At each end of a motor's stator, coils of 0.63 mm wire turn round nine teeth 6.5 mm wide, and this part keeps them off the steel, shapes the turn and stops them slipping toward a rotor 38 mm across. The stack has a 39 mm bore and slots out to 29.3 mm from the axis beside the teeth and 31.1 mm midway between them, 0.5 mm slot liners stand 2 mm out of it, each coil builds up 3.8 mm thick between 21.5 and 28.5 mm from the axis, and the housing leaves 69 mm of diameter near the stack but 64 mm from 6.5 mm outward. At one end a round circuit board, 63.4 mm across and 1.6 mm thick, must sit clear of the coils, with three 4.3 mm notches, cut in to 30 mm radius, at 20°, 140° and 220° from a tooth; the winding reaches 130 °C, and 4,000 pieces are needed a year.

PPS with 40% glass stays stiff at 130 °C under the pull of the wire, and a shape with this many small walls has to be moulded. One moulding serves both ends. At the end without a board, the tabs are idle.

- **Plate:** 2 mm thick, slotted like the stack, so the liners run into it and the wire never meets the stack's end edges.
- **Noses:** 7.5 mm wide, the tooth plus two liner walls, with 1.5 mm edges so that the wire bends without a kink. Their tops are 3.7 mm above the stack.
- **Fences:** 7.5 mm high, because the coil ends at 3.7 + 3.8 mm. They stand 0.75 mm clear of the rotor.
- **Rim:** 63.4 mm across, inside the 64 mm bore. It carries the board at 9.5 mm, 2 mm above the coils. Three unevenly spaced tabs let the board go on one way only.

The rim leans 1.2° and the fences 1° to leave the mould.

The model, in build123d:

```python
"""End insulator. A slotted plate that lies on the stack's end, round the liners' ends, a round nose and a fence for each coil, and a rim that carries the board."""

import math
from build123d import *

SLOTS = 9
STATOR_BORE = 39
TOOTH_W, SHOE_AT, YOKE_AT, SLOT_MOUTH, SLOT_R = 6.5, 20.7, 29.3, 2.4, 0.9
LINER_T = 0.5
CUFF, CUFF_D = 2, 67  # the liners run on into the end insulators
NOSE_W, NOSE_H, NOSE_R, FENCE_H = TOOTH_W + 2 * LINER_T, 3.7, 1.5, 7.5
COIL_AT = (SHOE_AT + YOKE_AT) / 2
RIM_D, RIM_T, RIM_H, TAB_W, TAB_ANGLES = 63.4, 1.5, 9.5, 4, (20, 140, 220)
BOARD_T = 1.6


def slope(degrees):
    return math.tan(math.radians(degrees))


def polar(radius, degrees):
    return radius * math.cos(math.radians(degrees)), radius * math.sin(math.radians(degrees))


def turned(outline):
    """The half section of a turned shape."""
    with BuildSketch(Plane.XZ) as section:
        with BuildLine():
            Polyline(*[(d / 2, z) for d, z in outline], close=True)
        make_face()
    return section.sketch


def slot_outline():
    """A slot between two teeth, about +x."""
    half = 180 / SLOTS
    shoe, yoke = (Vector(u, -TOOTH_W / 2).rotate(Axis.Z, half) for u in (SHOE_AT, YOKE_AT))
    stretch = 1 / math.cos(math.radians(half))
    with BuildSketch() as slot:
        Polygon((SHOE_AT * stretch, 0), (shoe.X, -shoe.Y), (yoke.X, -yoke.Y), (YOKE_AT * stretch, 0), (yoke.X, yoke.Y), (shoe.X, shoe.Y), align=None)
        fillet(slot.vertices(), SLOT_R)
    return slot.sketch


def slotted_ring(bore, outside):
    slot = slot_outline()
    with BuildSketch() as ring:
        Circle(outside / 2)
        Circle(bore / 2, mode=Mode.SUBTRACT)
        with PolarLocations(0, SLOTS, 180 / SLOTS):
            add(slot, mode=Mode.SUBTRACT)
            Rectangle(COIL_AT, SLOT_MOUTH, align=(Align.MIN, Align.CENTER), mode=Mode.SUBTRACT)
    return ring.sketch


outside, inside, lean = RIM_D, RIM_D - 2 * RIM_T, 2 * (RIM_H + BOARD_T) * slope(1)
with BuildPart() as tooth:
    with BuildSketch(Plane.YZ.offset(SHOE_AT)) as nose:
        with Locations((0, CUFF)):
            Rectangle(NOSE_W, NOSE_H - CUFF, align=(Align.CENTER, Align.MIN))
        fillet(nose.vertices().group_by(Axis.Y)[-1], NOSE_R)
    extrude(amount=inside / 2 + 0.3 - SHOE_AT)
    with BuildSketch(Plane.XY.offset(CUFF)):
        with Locations((SHOE_AT - 0.3, 0)):
            RectangleRounded(1.3, TOOTH_W + 4, 0.4)
    extrude(amount=FENCE_H - CUFF, taper=1)
with BuildPart() as insulator:
    extrude(slotted_ring(STATOR_BORE + 0.3, CUFF_D), CUFF)
    revolve(turned([(inside, CUFF), (outside, CUFF), (outside - lean, RIM_H + BOARD_T), (inside + lean, RIM_H + BOARD_T)]), Axis.Z)
    with BuildSketch(Plane.XY.offset(RIM_H)):
        Circle(RIM_D)
        with Locations(*[Location(polar(RIM_D / 2, angle), angle) for angle in TAB_ANGLES]):
            Rectangle(4 * RIM_T, TAB_W, mode=Mode.SUBTRACT)
    extrude(amount=BOARD_T, mode=Mode.SUBTRACT)
    with PolarLocations(0, SLOTS):
        add(tooth.part)

result = insulator.part
```
